- Keeps a spinning propeller off walls at one corner of a 45 g toy quadcopter.
- Datum: the motor's axis, x outward, heights from the ground; mm.
- Propeller: 55 across, tips near z 29.5.
- Motor can: 7.0 across, passing up through this part.
- Lower shell's rim at z 16.2; the upper shell closes down to z 19.6 over a recess 8.8 across. Two notches lead out at ±62° from x, 2.8 wide, tops at z 18.95, through a wall of outer radius 5.4.
- A light cover, 7.4 across, points outward on the x axis at z 16.2 and ends at x 9.1.
- Worst load: a 1.5 m fall onto this corner, 0.045 x 9.81 x 1.5 = 0.66 J.
- Fitting it upside down must be noticed.
- 800,000 a year.

Polypropylene suits a part that is there to be hit: it bends and comes back. Injection moulding makes it in one piece.

A collar with a 7.1 mm bore slips over the can, and the two shells shut it in, so there is no fastener. Two struts leave through the notches and spread at 22.6° either side, which takes them past the light cover.

They carry an arc 34 mm from the axis. Its inner edge is 5.4 mm beyond the blade tips. It lies at z 21.5, below the blades, and measures 2.2 x 1.9 mm in the middle, slimmer in width at its ends. The struts flare where they join it.

The strut roots are round-topped and stop at z 18.9, while the collar goes on to 19.6. Turned over, the roots stand too high for their notches and the shells won't close. Whether the arc survives the fall has to be tested.

The model, in build123d:

```python
"""Guard."""

import math
from build123d import *

SEAM = 16.2  # the level joint between the shells
POD_R = 5.4
SOCKET_R = 3.55
MOTOR_D = 7
GUARD_REACH, GUARD_Z, GUARD_R, GUARD_SPAN = 34.0, 21.5, 45.5, 29  # the arc, and its half angle
GUARD_MIDDLE, GUARD_END = (2.2, 1.9), (1.2, 2.0)  # wide, high
STRUT_ANGLE, STRUT_OFF, STRUT_Z = 22.6, 3.45, 17.4
STRUT_ROOT, STRUT_TIP = (1.7, 1.8), (2.4, 1.5)  # wide, high
STRUT_END, STRUT_FLARE = 30.8, [(2.4, 0), (1.5, 0.2), (0.9, 0.7), (0.1, 1.2)]  # the flare into the arc: short of the strut's end, and how much wider
ROOT_ANGLE, ROOT_W, ROOT_TOP, ROOT_SUNK = 62, 2.6, 18.9, 0.3  # each strut leaves the pod through a notch at the seam
COLLAR_R, COLLAR_TOP = 4.3, 19.6  # the struts grow from a collar round the motor
BOTTOM = (Align.CENTER, Align.CENTER, Align.MIN)


def turned(profile, axis=Axis.Z, rounds=()):
    """A solid of revolution: profile is (radius, z) about Z, or (x, radius) about X; rounds are (corner's number, radius)."""
    with BuildPart() as part:
        with BuildSketch(Plane.XZ) as section:
            Polygon(*profile, align=None)
            for corner, radius in rounds:
                fillet(section.vertices().sort_by_distance(profile[corner])[0], radius)
        revolve(axis=axis)
    return part.part


def strut_plane(side):
    return Plane((0, side * STRUT_OFF, 0), x_dir=Vector(1, 0).rotate(Axis.Z, side * STRUT_ANGLE), z_dir=(0, 0, 1))


STRUT_L = STRUT_END / math.cos(math.radians(STRUT_ANGLE))
STRUT_RISE = (GUARD_Z - STRUT_Z) / STRUT_L


def strut_roots(play, reach_r):
    """A round-topped block at the root of each strut, which stands on the lower shell's rim; with play, its notch in the upper pod."""
    with BuildPart() as roots:
        for side in (1, -1):
            with BuildSketch(Rot(0, 0, side * ROOT_ANGLE) * Plane.YZ.offset(MOTOR_D / 2).location) as section:
                with Locations((0, SEAM)):
                    Rectangle(ROOT_W + 2 * play, ROOT_TOP + play / 2 - SEAM, align=(Align.CENTER, Align.MIN))
                fillet(section.vertices().group_by(Axis.Y)[-1], 0.4 * ROOT_W + play)
            extrude(amount=POD_R)
        with Locations((0, 0, SEAM)):
            Cylinder(reach_r, COLLAR_TOP - SEAM, align=BOTTOM, mode=Mode.INTERSECT)
    return roots.part


centre = GUARD_REACH - GUARD_R
with BuildPart() as guard:
    for k in range(-6, 7):
        wide, high = (middle + (end - middle) * math.sin(math.pi * k / 12) ** 2 for middle, end in zip(GUARD_MIDDLE, GUARD_END))
        with BuildSketch(Location((centre, 0, GUARD_Z), (0, 0, GUARD_SPAN * k / 6)) * Plane.XZ.location), Locations((GUARD_R, 0)):
            RectangleRounded(wide, high, 0.42 * min(wide, high))
    loft()
    for side in (1, -1):
        tip = Location((centre, 0, GUARD_Z), (0, 0, side * GUARD_SPAN)) * Pos(GUARD_R, 0)
        with Locations(tip * Rot(-side * 30, 0, 0)):  # the ends are cut back underneath
            Box(4, 2, 4, align=(Align.CENTER, Align.MIN if side > 0 else Align.MAX, Align.CENTER), mode=Mode.SUBTRACT)
        for run, (wide, high) in ((1.2, STRUT_ROOT), *((STRUT_L - short, (STRUT_TIP[0] + wider, STRUT_TIP[1])) for short, wider in STRUT_FLARE)):
            with BuildSketch(strut_plane(side) * Plane.YZ.offset(run).location), Locations((0, STRUT_Z + run * STRUT_RISE)):
                Ellipse(high / 2, wide / 2, rotation=90)
        loft(ruled=True)
    with Locations((0, 0, SEAM)):
        Cylinder(POD_R - ROOT_SUNK - 0.05, COLLAR_TOP - SEAM, align=BOTTOM, mode=Mode.SUBTRACT)
    add(strut_roots(0, POD_R - ROOT_SUNK))
    add(turned([(0, SEAM), (COLLAR_R, SEAM), (COLLAR_R, STRUT_Z + 0.7), (COLLAR_R - 0.05, COLLAR_TOP - 0.2), (COLLAR_R - 0.2, COLLAR_TOP), (0, COLLAR_TOP)]))
    add(turned([(0, SEAM), (SOCKET_R + 0.2, SEAM), (SOCKET_R + 0.05, SEAM + 0.3), (SOCKET_R, COLLAR_TOP), (0, COLLAR_TOP)]), mode=Mode.SUBTRACT)  # slips over the motor's can

result = guard.part
```
